- Couples two joints of a robot finger, so that the middle joint bends as the knuckle bends.
- Datum: knuckle pin; x toward the tip, z toward the finger's back; finger straight; mm.
- One end turns on a fixed 2 mm pin at (-3.54, -4.21).
- The other turns on a 2 mm pin in the middle phalanx, at (26.46, 4.21).
- The knuckle pin at (0, 0) and the middle joint's pin at (30, 0), both 2 mm thick, cross the link's plane and must stay clear of it.
- The knuckle turns from 0 to 80 degrees.
- The link moves in a slot 2.4 wide.
- Up to 130 N, mostly a push, each time the hand grips.
- 500 a year; dry rooms, no regular oiling.

With the finger straight the eyes lie √(30² + 8.43²) = 31.16 mm apart, and that length sets how the joints follow each other.

The link is cut by laser from 1.52 mm stainless steel 304, which leaves 0.44 mm on each side of the slot and needs no coating. Its eyes are reamed to 2.03 mm in a jig, since their play shows at the fingertip.

The ends are 4.8 mm wide. The section through an eye has (4.8 - 2.03) × 1.52 = 4.2 mm², so 130 N gives 31 MPa. The neck between the eyes is weaker, most of all 6 mm from each eye: its 3 × 1.52 = 4.6 mm² there give 29 MPa, but its middle lies 0.3 mm off the line between the eyes, which adds 130 × 0.3 / (1.52 × 3² / 6) = 17 MPa of bending. 304 yields at about 210 MPa, so 46 MPa is safe.

Between the eyes it narrows to 2.8 mm and shifts slightly, like a flat S. At the ends of travel its centre line passes 3.1 mm from a joint pin. A straight bar 4.8 mm wide would overlap that pin by 0.3 mm; the S clears it by 0.4 mm. For that, the edge beside the pin starts to slope in 2 mm from the eye's centre. If it started at 3 mm, the gap would be about 0.1 mm, which is too little: a laser-cut edge can be 0.1 mm out, and the jig adds its own error, so a link might rub on the pin. Tumbling takes off the burrs.

The part in build123d (millimetres):

```python
"""Finger link, drawn flat: the eye for the fixed pin lies at the origin, x points to the other eye, y toward the finger's back, and z is the thickness."""

import math
from collections import namedtuple
from functools import cache
from build123d import *

PIN_PLAY = 0.03
PRESS = 0.02
DOWEL_SLOT = 1
PROXIMAL = 30
LINK_T = 1.52
PIN = 2
LINK_R = 5.5
LINK_ANGLE = 50


def polar(r, angle, z=0.0):
    return Vector(r * math.cos(math.radians(angle)), r * math.sin(math.radians(angle)), z)


def chamfered(profile):
    """The corners (radius, z) of a profile of (diameter, z) or (diameter, z, chamfer)."""
    points, out = [Vector(p[0] / 2, p[1]) for p in profile], []
    for k, (p, row) in enumerate(zip(points, profile)):
        ways = [(q - p).normalized() * row[2] for q in (points[k - 1], points[(k + 1) % len(points)])] if len(row) > 2 else [Vector()]
        out += [(round((p + w).X, 4), round((p + w).Y, 4)) for w in ways]
    return out


def half_section(profile):
    return Face(Wire.make_polygon([(r, 0, z) for r, z in chamfered(profile)]))


def outline(points, radius=0.0):
    """A polygon in the xy plane; radius rounds all corners, or each by its own."""
    radii = radius if isinstance(radius, (list, tuple)) else [radius] * len(points)
    corners, stops = [Vector(*p) for p in points], []
    for k, (p, r) in enumerate(zip(corners, radii)):
        u, v = ((q - p).normalized() for q in (corners[k - 1], corners[(k + 1) % len(corners)]))
        half = math.radians(u.get_angle(v)) / 2
        stops.append([p + u * (r / math.tan(half)), p + (u + v).normalized() * (r / math.sin(half) - r), p + v * (r / math.tan(half))] if r else [p])
    edges = []
    for here, there in zip(stops, stops[1:] + stops[:1]):
        edges += [Edge.make_three_point_arc(*here)] if len(here) > 1 else []
        edges += [Edge.make_line(here[-1], there[0])] if (here[-1] - there[0]).length > 1e-6 else []
    return Face(Wire(edges))


def rectangle(w, h, radius=0.0, at=(0, 0)):
    return outline([(at[0] + sx * w / 2, at[1] + sy * h / 2) for sx, sy in ((1, -1), (1, 1), (-1, 1), (-1, -1))], radius)


def along_z(face, z0, z1):
    return Solid.extrude(Plane.XY.offset(z0) * face, (0, 0, z1 - z0))


def cut(*tools):
    for tool in tools:
        add(tool, mode=Mode.SUBTRACT)


Bore = namedtuple("Bore", "at along d depth tap thread seat sink ream slot", defaults=(0, 0, None, 0, False, None))  # slot: the way in which it is milled longer
DOWN = Vector(0, 0, -1)


def reamed(at, along, d, depth, blind=False):
    return Bore(Vector(at), Vector(along), d, depth, thread=(depth - 0.6) * blind, ream=True)


def slot_outline(hole):
    return rectangle(hole.d + DOWEL_SLOT, hole.d + PRESS, hole.d / 2)


def drill(holes):
    """Cuts holes with the points that their drills leave."""
    tools = []
    for h in holes:
        mouth = h.tap or h.d
        steps = [(h.seat[0], -0.5), (h.seat[0], h.seat[1]), (mouth, h.seat[1])] if h.seat else [(h.sink + 1, -0.5), (mouth, (h.sink - mouth) / 2)] if h.sink else [(mouth, -0.5)]
        steps += [(h.tap, h.thread), (h.d, h.thread)][:bool(h.tap) * (1 + (h.thread < h.depth))] + [(h.d, h.depth)] * (h.thread < h.depth)
        tool = Solid.revolve(half_section([(0, -0.5), *steps, (0, h.depth + 0.3 * h.d)]), 360, Axis.Z)
        tools.append(tool.moved(Plane(h.at, z_dir=h.along).location))
    add(tools, mode=Mode.SUBTRACT)
    cut(*(along_z(slot_outline(h), -0.5, h.thread).moved(Plane(h.at, h.slot, h.along).location) for h in holes if h.slot))


def planar(r, angle):
    return tuple(polar(r, angle))[:2]


LINK_BASE = planar(LINK_R, 180 + LINK_ANGLE)
LINK_TIP = planar(LINK_R, 180 - LINK_ANGLE)
LINK_L = math.dist(LINK_BASE, (PROXIMAL + LINK_TIP[0], LINK_TIP[1]))


def link_outline():
    """An S that passes under the knuckle pin and over the middle pin."""
    return outline([(-2.4, -2.4), (3, -2.4), (7, -1.6), (LINK_L - 6, -1.2), (LINK_L - 2, -2.4), (LINK_L + 2.4, -2.4),
                    (LINK_L + 2.4, 2.4), (LINK_L - 3, 2.4), (LINK_L - 7, 1.6), (6, 1.2), (2, 2.4), (-2.4, 2.4)], (2.39, 0, 0, 0, 0, 2.39) * 2)


def link_holes():
    return [reamed((x, 0, LINK_T), DOWN, PIN + PIN_PLAY, LINK_T + 0.2) for x in (0, LINK_L)]


@cache
def make_finger_link():
    with BuildPart() as link:
        extrude(link_outline(), LINK_T)
        drill(link_holes())
    return link.part


result = make_finger_link()
```
